Front half of a robot speaker's head, which is the driver's closed air box. Datum: desk centre, z up, face to −y; points are (x, z), mm. Head 93.5 wide, 77.5 deep, crown z 119, widest z 73; ears 28.5 across, 100.5 over both, z 78. The rear half meets it at y 0, with screws at (±33, 97) and (±30, 57), in wells that end at y −6. Neck: 43×33 oval, taking a 1.8 floor at z 42.3 under its flange; eight crush ribs stand 0.25 proud of the oval. Flush visor and backing: 2.35 thick, 80 wide, z 51 to 118, with 4.2 bosses at (0, 71) and (0, 98). Eye cups, 17.3 across, enter from behind at (±21.3, 84.5), flange at y −23; a baffle lands at y −21.6. Four 7.2 keys break the crown on the seam at x ±5.5 and ±16.3; hold their board's front edge (y −13.5, z 102.6 to 103.8) against a 50 N push. A fence round the keys, 44.4 wide and reaching forward to y −8.1, shuts their gaps off from the air box; it stands 0.05 under the crown, and its top steps down at y −5.8 to pass under the face behind the visor. 100,000 a year.

Everything that meets this shell comes from the front or the back, so I mould it in ABS and draw it along y. The wall is 1.8 mm. Behind the visor the face steps in by 2.45 mm and continues 1.2 mm thick, which keeps the box closed.

Two tubes with 17.6 mm bores receive the eye cups, and their ends seat the flange. Two smaller cups take the backing's bosses. Screws pass through their 1.8 mm floors from behind.

A lip, 0.85 mm thick, runs up each side from the neck to the keys, round the ears, to seal against the rear half. Four bosses, 4.6 mm across, take the head screws. They stop 0.1 mm short, so that the lip and neck tighten first.

Each key hole is 7.9 mm across, half in this shell, and lies 0.1 mm forward because a pressed cap leans that way. Two slotted webs under the crown grip the key board's edge, with 6 mm of material below the slot.

The model, in build123d:

```python
"""Front shell."""

import math
from functools import cache
from build123d import *

WALL = 1.8
DRAFT = 0.6
SLOPE = math.tan(math.radians(DRAFT))
PLAY = 0.15  # mouldings stray by 0.1
BOSS_D = 4.6
PILOT_D = 1.6
CLEAR_D = 2.2
RIB = 1.2
LEAD = 0.4  # chamfer on what goes in first
CRUSH = 0.1
HEAD_W, HEAD_D = 93.5, 77.5
HEAD_TOP, HEAD_BELLY, HEAD_BOTTOM = 119, 73, 38.5
HEAD_FULL, CROWN_FULL = 0.635, 0.665
EAR_Z, EAR_SPAN, EAR_D, EAR_DOME, EAR_EDGE, EAR_TAPER = 78, 100.5, 28.5, 0.7, 2.8, 7
EAR_Y = -1  # the ears stand a little in front of the seam
SEAM_GAP = 0.15  # a groove in the skin only: under it the lip seats in the rear shell
LIP_IN, LIP_T, LIP_H = 0.9, 0.85, 1.2
HEAD_SCREWS = [(hand * x, z) for x, z in ((33, 97), (30, 57)) for hand in (-1, 1)]
HEAD_BOSS_Y, HEAD_BOSS_GAP = -6, 0.1  # lip and neck are drawn tight before the bosses meet
VISOR_APEX, VISOR_PLANE = (0, 20, 81), -20
VISOR_EDGE = [(0, 133), (13.5, 131.5), (27.5, 126), (37.5, 118.5), (44, 108.5), (44.3, 99), (40, 89), (36.6, 79),
              (37.2, 69), (34.5, 60), (26, 53.8), (16.5, 57.3), (8, 62.7), (0, 65.2)]
VISOR_T, GLUE_T, MASK_T, MASK_GAP, FACE_T = 1.2, 0.05, 1.1, 0.1, 1.2
FACE_SIZE = 1.07
MASK_DEPTH = VISOR_T + GLUE_T
RECESS = MASK_DEPTH + MASK_T + MASK_GAP
FACE_DEPTH = RECESS + FACE_T
EYE_X = 21.3
EYE_Z = 84.5
EYES = [(-EYE_X, EYE_Z), (EYE_X, EYE_Z)]
VISOR_SCREWS = [(0, EYE_Z - 13.5), (0, EYE_Z + 13.5)]
MASK_BOSS_D = 4.2
EYE_BORE, EYE_TUBE_D = 17.6, 20.2
LENS_Y = -23
LENS_T = 1.4
BAFFLE_Y = LENS_Y + LENS_T
KEYS = [(-16.3, 118.3, -13), (-5.5, 120.1, -3), (5.5, 120.1, 3), (16.3, 118.3, 13)]
KEY_D = 7.2
KEY_PLAY = 0.35
KEY_LEAN = 0.1  # the holes lie so far forward, since a pressed cap leans that way
KEY_GAP = 0.25
TACT_H = 4.3
BOARD_T = 1.2
KEY_BOARD_Z = 103.8  # its top
KEY_BOARD_FRONT = -13.5
KEY_UNDERSIDE = KEY_BOARD_Z - BOARD_T
PLUNGER_Z = KEY_BOARD_Z + TACT_H + KEY_GAP
STRIP_Z = PLUNGER_Z + 0.2  # lower end of the key caps: the key holes are cut from here up
FENCE_X = 22.2
FENCE_GAP, DAM_Y = 0.05, -5.8  # under the crown, and where it steps down to the sunk face
FRONT_FORK_X = 11
FRONT_FORK_Y = -9
FORK_JAW, FORK_LEAD = 6, 0.8  # for 50 N on a key
NECK_Z = 42.3
OVAL_FULL = 0.6
SPIGOT = (21.5, 16.5)
FLANGE_Z = NECK_Z + WALL  # it lies on the head's floor all round
X, Y, Z = Vector(1, 0, 0), Vector(0, 1, 0), Vector(0, 0, 1)
FAR = 150


def quarter(a, b, full):
    return [(0, b), (full * a, b), (a, full * b), (a, 0)]


def head_heights(depth):
    return (HEAD_TOP - depth - HEAD_BELLY, CROWN_FULL), (HEAD_BOTTOM + depth - HEAD_BELLY, HEAD_FULL)


def head_outline(depth):
    """The head's section on its seam, depth under the skin."""
    quarters = [quarter(hand * (HEAD_W / 2 - depth), high, full) for high, full in head_heights(depth) for hand in (-1, 1)]
    return Face(Wire([Edge.make_bezier(*[(x, 0, HEAD_BELLY + z) for x, z in points]) for points in quarters]))


@cache
def dome(depth, side):
    """Half of the head, depth under the skin, in four smooth patches: side -1 is the front, 1 the back."""
    half_w, half_d, patches = HEAD_W / 2 - depth, HEAD_D / 2 - depth, []
    for high, full in head_heights(depth):
        section = zip(quarter(high, side * half_d, HEAD_FULL), (HEAD_FULL, HEAD_FULL, full, full))
        net = [[(half_w * u, y * s, HEAD_BELLY + z * s) for u, s in quarter(1, 1, k)] for (z, y), k in section]
        patches += [Face.make_bezier_surface([[(hand * x, y, z) for x, y, z in row] for row in net]) for hand in (-1, 1)]
    return Solid(Shell([*patches, head_outline(depth)])).fix()


def skin_y(x, z, depth, side):
    """Where a line along y meets the head, depth under the skin."""
    return side * max(abs(point.Y) for point, _ in dome(depth, side).find_intersection_points(Axis((x + 0.01, 0, z), Y)))


def ear_profile(depth):
    """Half of an ear's section, depth under the skin: x from the middle of the head, y from the ear's axis."""
    tip, r = EAR_SPAN / 2 - depth, EAR_D / 2 - depth
    with BuildSketch() as profile:
        with BuildLine():
            RadiusArc((tip, 0), (tip - EAR_DOME, r), -(r * r + EAR_DOME**2) / (2 * EAR_DOME))
            Polyline((tip - EAR_DOME, r), (tip - 12, r + 11 * math.tan(math.radians(EAR_TAPER))), (tip - 12, 0), (tip, 0))
        make_face()
        fillet(profile.vertices().sort_by(Axis.Y)[-2], max(EAR_EDGE - depth, 0.6))
    return profile.sketch


@cache
def half_head(depth, side):
    """A dome with its share of both ears, cut off at the neck."""
    with BuildPart() as ears:
        revolve(Plane((0, EAR_Y, EAR_Z)) * ear_profile(depth), Axis((0, EAR_Y, EAR_Z), X))
        split(bisect_by=Plane.XZ, keep=Keep.TOP if side < 0 else Keep.BOTTOM)
        mirror(about=Plane.YZ)
    with BuildPart() as half:
        add(dome(depth, side))
        add(ears.part)
        add(roof(NECK_Z + depth, 1, 0), mode=Mode.SUBTRACT)
    return half.part


def roof(z, rise, other):
    """All between the level 'other' and a face at z that rises (1) or falls (-1) by the draft away from y = 0."""
    edge = z + rise * SLOPE * FAR / 2
    corners = [(-FAR / 2, edge), (0, z), (FAR / 2, edge), (FAR / 2, other), (-FAR / 2, other)]
    return Solid.extrude(Face(Wire.make_polygon([(-FAR / 2, y, h) for y, h in corners])), X * FAR)


@cache
def visor_cone(size):
    """The rays through the visor's edge, drawn at a share of its size."""
    apex, points = Vector(VISOR_APEX), VISOR_EDGE + [(-x, z) for x, z in VISOR_EDGE[-2:0:-1]]
    rays = [Vector(x * size, VISOR_PLANE - apex.Y, (z - apex.Z) * size) for x, z in points[8:] + points[:8]]
    return Solid.make_loft([Wire([Edge.make_spline([apex + ray * t for ray in rays], periodic=True)]) for t in (0.52, 1.6)], ruled=True)


def seam_outline(depth, y):
    """The section on the seam with ears and floor, depth under the skin, moved to y."""
    with BuildSketch() as ears:
        add(ear_profile(depth))
        mirror(about=Plane.XZ)
        mirror(about=Plane.YZ)
    whole = head_outline(depth).fuse(*(across_y(0) * Pos(0, EAR_Z) * ears.sketch).faces()).clean()
    return whole.split(Plane.XY.offset(NECK_Z + depth)).face().moved(Pos(0, y, 0))


def lip_band(outer, inner, keys_w, lead=0.0):
    """The stepped joint of the head shells, between two depths. It runs round both ears, from the neck to the keys' fence."""
    end = LIP_H + SEAM_GAP
    with BuildPart() as band:
        extrude(seam_outline(outer, 0), end - lead, dir=Y)
        if lead:
            loft([seam_outline(outer, end - lead), seam_outline(outer + lead, end)], ruled=True)
        extrude(seam_outline(inner, 0), end, dir=Y, mode=Mode.SUBTRACT)
        for z, w in ((HEAD_TOP, keys_w), (NECK_Z, keys_w + 2.6)):
            with Locations((0, 0, z)):
                Box(w, 10, 30, mode=Mode.SUBTRACT)
    return band.part


def oval(z, a, b, grow=0.0):
    a, b = a + grow, b + grow
    turn = [quarter(a, b, OVAL_FULL), quarter(a, -b, OVAL_FULL)[::-1], quarter(-a, -b, OVAL_FULL), quarter(-a, b, OVAL_FULL)[::-1]]
    return Wire([Edge.make_bezier(*[(x, y, z) for x, y in points]) for points in turn])


def oval_plate(z0, z1, a, b, grow=0.0):
    return Solid.extrude(Face(oval(z0, a, b, grow)), Z * (z1 - z0))


def boss(tip, way, d, length, slope=SLOPE):
    """A boss or a cored hole: d across at its tip, widening by the draft along way."""
    return Solid.make_cone(d / 2, d / 2 + slope * length, length, Plane(tip, z_dir=way))


def pilot(mouth, way, depth, d=PILOT_D):
    """A cored hole for a tapping screw."""
    return Solid.make_cone(d / 2, d / 2 - SLOPE * depth, depth, Plane(mouth, z_dir=way))


def rod(start, way, d, length):
    return Solid.make_cylinder(d / 2, length, Plane(start, z_dir=way))


def rib(tip, way, across, w, h, length):
    """A rib: w along 'across' by h at its tip, widening by the draft along way."""
    more = 2 * SLOPE * length
    root = Face.make_rect(w + more, h + more, Plane(Vector(tip) + way * length, across, -way))
    return Solid.extrude_taper(root, -way * length, DRAFT)


def funnel(mouth, way, d, lead=LEAD):
    """The chamfer at the mouth of a bore that runs along way."""
    return boss(Vector(mouth) + way * 2 * lead, -way, d - 2 * lead, 2 * lead, 1)


def across_y(y):
    """A sketch plane at y whose own x and y are the figure's x and z; extrude it with dir."""
    return Plane((0, y, 0), X, -Y)


def fork(x, mouth, end):
    """A web under the crown. Its slot runs from y = mouth to end, and closes like a wedge on the key board's edge."""
    side, low, high = math.copysign(1, end - mouth), KEY_UNDERSIDE, KEY_BOARD_Z
    foot, throat = low - FORK_JAW, mouth + side * FORK_LEAD
    with BuildPart() as part:
        add(rib((x, mouth, (foot + HEAD_TOP) / 2), Y * side, X, RIB, HEAD_TOP - foot, 27))
        with BuildSketch(Plane.YZ.offset(x)):
            Polygon((mouth, low - FORK_LEAD), (throat, low), (end, low), (end, high - CRUSH), (throat, high + CRUSH), (mouth, high + FORK_LEAD), align=None)
        extrude(amount=2, both=True, mode=Mode.SUBTRACT)
    return part.part


def head_openings(grow=0.0):
    """Key holes and neck hole, half of each in either shell."""
    keys = [rod((x, -KEY_LEAN, STRIP_Z), Z, KEY_D + 2 * (KEY_PLAY + grow), 14) for x, _, _ in KEYS]
    return [*keys, oval_plate(NECK_Z - 1, FLANGE_Z + 0.3, *SPIGOT, PLAY + grow)]


with BuildPart() as dams:  # a square step over each side of the keys' fence
    add([rib((hand * (FENCE_X - RIB / 2), DAM_Y, HEAD_TOP - 5), -Y, X, RIB + 0.4, 10, 2) for hand in (-1, 1)])
    add(dome(WALL - 0.5, -1), mode=Mode.INTERSECT)
    add(dome(FACE_DEPTH - FENCE_GAP, -1), mode=Mode.SUBTRACT)
with BuildPart() as room:
    add(half_head(WALL, -1))
    add(visor_cone(FACE_SIZE).cut(dome(FACE_DEPTH, -1)), mode=Mode.SUBTRACT)  # the sunk face behind the visor
    add([boss((x, HEAD_BOSS_Y - HEAD_BOSS_GAP, z), -Y, BOSS_D, 24) for x, z in HEAD_SCREWS], mode=Mode.SUBTRACT)
    add([boss((x, LENS_Y, z), -Y, EYE_TUBE_D, 15) for x, z in EYES], mode=Mode.SUBTRACT)
    add([boss((x, BAFFLE_Y, z), -Y, MASK_BOSS_D + 2.8, 17) for x, z in VISOR_SCREWS], mode=Mode.SUBTRACT)
    add([fork(hand * FRONT_FORK_X, FRONT_FORK_Y, KEY_BOARD_FRONT - PLAY) for hand in (-1, 1)], mode=Mode.SUBTRACT)
with BuildPart() as shell:
    add(half_head(0, -1))
    add(visor_cone(1).cut(dome(RECESS, -1)), mode=Mode.SUBTRACT)
    add(room.part, mode=Mode.SUBTRACT)
    add(lip_band(LIP_IN, LIP_IN + LIP_T, 2 * (FENCE_X - RIB) - 1, LEAD))
    pilots = [pilot((x, HEAD_BOSS_Y, z), -Y, HEAD_BOSS_Y - skin_y(x, z, FACE_DEPTH, -1) - 0.8) for x, z in HEAD_SCREWS]
    eye_bores = [boss((x, LENS_Y + 0.5, z), -Y, EYE_BORE, 18) for x, z in EYES]
    cups = [boss((x, BAFFLE_Y - WALL, z), -Y, MASK_BOSS_D + 0.4, 18) for x, z in VISOR_SCREWS]  # for the mask's bosses
    screw_holes = [rod((x, BAFFLE_Y, z), -Y, CLEAR_D, 3) for x, z in VISOR_SCREWS]
    add([*head_openings(), *pilots, *eye_bores, *cups, *screw_holes], mode=Mode.SUBTRACT)
    add([funnel((x, LENS_Y, z), -Y, EYE_BORE) for x, z in EYES], mode=Mode.SUBTRACT)
    add(dams.part)

result = shell.part
```
